Where a robot's cable harness reaches the elbow, it must be tied down so that its swinging loop does not pull on the branches beyond. The elbow has a flat vertical pad that faces forward, with two M5 threads, 24 mm apart on a level line; from the point midway between them, the harness, about 21 mm thick in its conduit, runs parallel to that line with its axis 53.5 mm below and 27 mm off the pad, and is to be held 20 mm toward the robot's right. Allow for pulls of 100 N in any direction as the elbow swings, in workshop air with some oil; 1,000 are needed a year.

A strip that hangs from the two screws and turns outward under the harness does this with one bend. At 1,000 a year I cut it by laser and bend it, without a press tool.

The strip is 38 mm wide, in 2.66 mm S355. A 100 N pull bends it most at the screw holes, and hardest when it points off the pad and upward, square to the 60 mm between the holes' line and the harness's axis: 100 × 60 / (27 × 2.66² / 6) = 188 MPa, about half its yield.

The flange's inner face lies 10.5 mm below the harness's axis, so the conduit rests on it. A strap goes through a 5 mm slot, 17 mm off the pad, and over the flange's edge at 36 mm, so the harness sits between the two.

To reach the tying place, the flange steps 20 mm to the side. The step starts 4 mm beyond the bend, which stays straight and 38 mm wide. Outer corners are rounded by 4 mm.

The part in CadQuery (millimetres):

```python
"""Elbow cable bracket, drawn lying on its back: the pad is at z = 0, with the origin midway between the screws.
On the robot y points up, x to the robot's left and z forward, off the pad."""

import cadquery as cq

CLEARANCE = {3: 3.4, 4: 4.5, 5: 5.5, 6: 6.6, 8: 9, 10: 11, 16: 18}

BRACKET_T = 2.66
BRACKET_PITCH = 24
BRACKET_HOLES = [(-BRACKET_PITCH / 2, 0), (BRACKET_PITCH / 2, 0)]
radius = 3
axis_z = BRACKET_T + radius

base = (
    cq.Workplane("XY")
    .polyline([(-19, 8), (-19, -61), (19, -61), (19, 8)]).close()
    .extrude(BRACKET_T)
    .edges("|Z and >Y").fillet(4)
    .faces(">Z").workplane(origin=(0, 0, 0))
    .pushPoints(BRACKET_HOLES).hole(CLEARANCE[5])
)

bend = (
    cq.Workplane("XZ", origin=(0, -61, 0))
    .center(0, BRACKET_T / 2).rect(38, BRACKET_T)
    .revolve(90, (0, axis_z - BRACKET_T / 2), (-1, axis_z - BRACKET_T / 2))
)

# points are (along the edge, out from the bend)
fold_plane = cq.Plane(origin=(-19, -61 - radius, axis_z), xDir=(1, 0, 0), normal=(0, -1, 0))
slot = (
    cq.Workplane(fold_plane)
    .polyline([(-13, 9), (20, 9), (20, 14), (-13, 14)]).close()
    .extrude(BRACKET_T)
    .edges("|Y").fillet(1.5)
)
flange = (
    cq.Workplane(fold_plane)
    .polyline([(0, 0), (38, 0), (38, 30), (-20, 30), (-20, 4), (0, 4)]).close()
    .extrude(BRACKET_T)
    .edges("|Y").edges(">Z or <X").fillet(4)
    .cut(slot)
)

result = base.union(bend).union(flange)
```
